The front half of a small robot's forearm takes the elbow servo's torque, 2.6 N m at stall, and covers the servo that drives the wrist. Taking y from the elbow axis and z forward from the arm's mid-plane, it is driven by a 20 mm disc horn whose front face lies at z = 27.2, with four M3 threads on a 7 mm radius and a 5.7 mm screw head in its middle. The horn's M3 × 8 screws bear on a 20 mm aluminium plate, 1.5 mm thick, on the part's outer face. The part swings 90° each way round a nose 25 mm wide, 19.5 mm in radius, with its front at z = 22.5. The rear half meets it at z = 10, with sockets 6.95 mm wide and 1.6 mm deep over M3 threads at (x 6, y 28.5) and (−6, 65), and holds a servo 20 mm wide from y = 79.7 to 120.1, its top at z = 20, its ears 2.5 mm thick on the parting face from y = 72.65 to 127.15, with screws at y = 75.15 and 124.65, and a 13 mm collar up to 21.6 at y = 110, with a gear cover as high from there back to y = 97.3. About y = 110 the wrist's fork swings with its inner face at z = 25. Build 100 a year, for indoor use.

Torque comes in at one end and a servo has to be covered at the other, so this is a cheek that runs into a hood. It is printed in ABS on its outer face, with the layers along the arm. Only the cheek touches the bed; the hood lies 7.5 mm above it and is printed on support.

The horn sits in a 20.2 mm recess, 2.2 mm deep, which centres it before the screws go in. Behind it remain 2.8 mm of web. If friction slips, each screw carries 2.6 / (4 × 0.007) = 93 N, so the holes are a close 3.1 mm.

The outside draws in from z = 30 at the elbow to 22.5 at the wrist, which clears the next fork by 2.5 mm. There the wall's inner face is at 20.7 but the servo's collar reaches 21.6, so a 14 mm wide window lets it through.

The hood stops at y = 120.35 and leaves the outer ear screws in reach. Two spigots place the halves on each other, and their screw heads are sunk.

The part in OpenSCAD (millimetres):

```openscad
// Forearm front.

$fn = 96;

FOREARM = 110;
M3_CLEAR = 3.4;
M3_HEAD_ROOM = 6.2;
M3_CLOSE = 3.1;  // drilled, where screws carry a horn's torque
LEAD_IN = 0.4;
PLAY = 0.25;  // past the end of the servo's case
PILOT_PLAY = 0.1;  // round the horn in its recess
LINK_W = 25;
LINK_WALL = 1.8;
LINK_EDGE = 2.5;
NOSE_HALF = 22.5;  // the nose holds the next servo
EAR_Z = 10;  // the halves part at its ears
FORK_OUT = 30;
FORK_FRONT = 25;
FORK_DEPTH = 21;
TAPER_FROM = 24;
TAPER_TO = 48;
TAPER_BLEND = 20;
CROSS_X = 6;  // cross screws, from the fork's and the nose's axis
CROSS_FORK = 28.5;
CROSS_NOSE = 45;
CROSS_BOSS = 9.6;
SPIGOT_D = 6.6;
SPIGOT_H = 1.6;
CROSS_GRIP = 4;

SERVO_AXIS = 10.1;  // from the nearer end
SERVO_COLLAR = 13;
HORN_D = 20;
HORN_SCREW_R = 7;
CHEEK_WEB = 2.8;  // on a horn
TAPER = atan2(FORK_OUT - NOSE_HALF, TAPER_TO - TAPER_FROM);

DIAGONALS = [for (k = [0:3]) 45 + 90 * k];
HORN_SCREWS = [for (a = DIAGONALS) HORN_SCREW_R * [cos(a), sin(a)]];

length = FOREARM;
hood = length + SERVO_AXIS + PLAY;
cross_screws = [[CROSS_X, CROSS_FORK], [-CROSS_X, length - CROSS_NOSE]];

eps = 0.01;
BLEND_STEPS = 8;

// The rounded edge of the skin, from the side wall up to the top: [x, z below the top]
rim = [for (a = [0:5:90]) [LINK_W / 2 + LINK_EDGE * (cos(a) - 1), LINK_EDGE * (sin(a) - 1)]];

// The link from the side, as [y, z]: as deep as the fork at its root, and drawn in to the nose.
// inset lowers the top parallel to itself, about the same blend centres.
function link_side(end, floor, wall = 0, inset = 0) =
    let (slip = wall * tan(TAPER / 2),
         run = TAPER_BLEND * tan(TAPER / 2),
         crest = [TAPER_FROM - slip - run, FORK_OUT - wall - TAPER_BLEND],
         hollow = [TAPER_TO - slip + run, NOSE_HALF - wall + TAPER_BLEND])
    concat(
        [[0, floor], [0, FORK_OUT - wall - inset]],
        [for (i = [0:BLEND_STEPS]) let (a = TAPER * i / BLEND_STEPS)
            crest + (TAPER_BLEND - inset) * [sin(a), cos(a)]],
        [for (i = [BLEND_STEPS:-1:0]) let (a = TAPER * i / BLEND_STEPS)
            hollow - (TAPER_BLEND + inset) * [sin(a), cos(a)]],
        [[end, NOSE_HALF - wall - inset], [end, floor]]
    );

// Drills between two levels.
module round_holes(points, d, z0, z1) {
    for (p = points)
        translate([p.x, p.y, z0])
            cylinder(d = d, h = z1 - z0);
}

// A recess that centres a disc horn, and the holes for its screws.
module horn_seat(seat, inner, outer, centre = M3_HEAD_ROOM, holes = M3_CLEAR) {
    round_holes([[0, 0]], HORN_D + 2 * PILOT_PLAY, inner - eps, seat);
    translate([0, 0, inner - eps])
        cylinder(r1 = HORN_D / 2 + PILOT_PLAY + LEAD_IN + eps, r2 = HORN_D / 2 + PILOT_PLAY, h = LEAD_IN + eps);
    round_holes([[0, 0]], centre, seat - eps, outer + eps);
    round_holes(HORN_SCREWS, holes, seat - eps, outer + eps);
}

// The bar from the fork's axis to the hood, its long edges rounded.
module link_bar() {
    section = concat(rim, [for (i = [len(rim) - 1:-1:0]) [-rim[i].x, rim[i].y]]);
    rows = [for (s = section) link_side(hood, EAR_Z, inset = -s.y)];
    m = len(rows);
    n = len(rows[0]);
    polyhedron(
        points = [for (k = [0:m - 1]) for (p = rows[k]) [section[k].x, p.x, p.y]],
        faces = concat(
            [[for (i = [0:n - 1]) i]],
            [[for (i = [n - 1:-1:0]) (m - 1) * n + i]],
            [for (k = [0:m - 2]) for (i = [0:n - 1]) let (j = (i + 1) % n)
                [k * n + j, k * n + i, (k + 1) * n + i]],
            [for (k = [0:m - 2]) for (i = [0:n - 1]) let (j = (i + 1) % n)
                [k * n + j, (k + 1) * n + i, (k + 1) * n + j]]
        ),
        convexity = 4
    );
}

// The hollow link with its fork, above the parting face.
module link_shell() {
    difference() {
        union() {
            link_bar();
            rotate_extrude()
                polygon(concat(
                    [[0, EAR_Z], [LINK_W / 2, EAR_Z]],
                    [for (p = rim) [p.x, FORK_OUT + p.y]],
                    [[0, FORK_OUT]]
                ));
        }
        rotate([90, 0, 90])
            linear_extrude(height = LINK_W - 2 * LINK_WALL, center = true)
                intersection() {
                    polygon(link_side(hood + eps, EAR_Z - eps, LINK_WALL));
                    translate([FORK_DEPTH + LINK_WALL, 0])
                        square([length, FORK_OUT]);
                }
        translate([-LINK_W, FORK_DEPTH - 2 * LINK_W, EAR_Z - eps])
            cube([2 * LINK_W, 2 * LINK_W, FORK_FRONT - EAR_Z + eps]);
    }
}

// Bosses from the parting face to the skin.
module cross_bosses() {
    intersection() {
        round_holes(cross_screws, CROSS_BOSS, EAR_Z, 2 * FORK_OUT);
        rotate([90, 0, 90])
            linear_extrude(height = 2 * LINK_W, center = true)
                polygon(link_side(hood, 0, LINK_WALL / 2));
    }
}

module spigot() {
    cylinder(d1 = SPIGOT_D - 2 * LEAD_IN, d2 = SPIGOT_D, h = LEAD_IN);
    translate([0, 0, LEAD_IN])
        cylinder(d = SPIGOT_D, h = SPIGOT_H - LEAD_IN + eps);
}

difference() {
    union() {
        link_shell();
        cross_bosses();
        for (p = cross_screws)
            translate([p.x, p.y, EAR_Z - SPIGOT_H])
                spigot();
    }
    round_holes(cross_screws, M3_CLEAR, EAR_Z - SPIGOT_H - eps, FORK_OUT + eps);
    round_holes(cross_screws, M3_HEAD_ROOM, EAR_Z - SPIGOT_H + CROSS_GRIP, FORK_OUT + eps);

    // window for the servo's collar and gear cover
    translate([0, 0, NOSE_HALF - LINK_WALL - eps])
        linear_extrude(height = LINK_WALL + 2 * eps)
            hull()
                for (y = [length - SERVO_COLLAR / 2, length])
                    translate([0, y])
                        circle(d = SERVO_COLLAR + 1);

    horn_seat(FORK_OUT - CHEEK_WEB, FORK_FRONT, FORK_OUT, holes = M3_CLOSE);
}
```
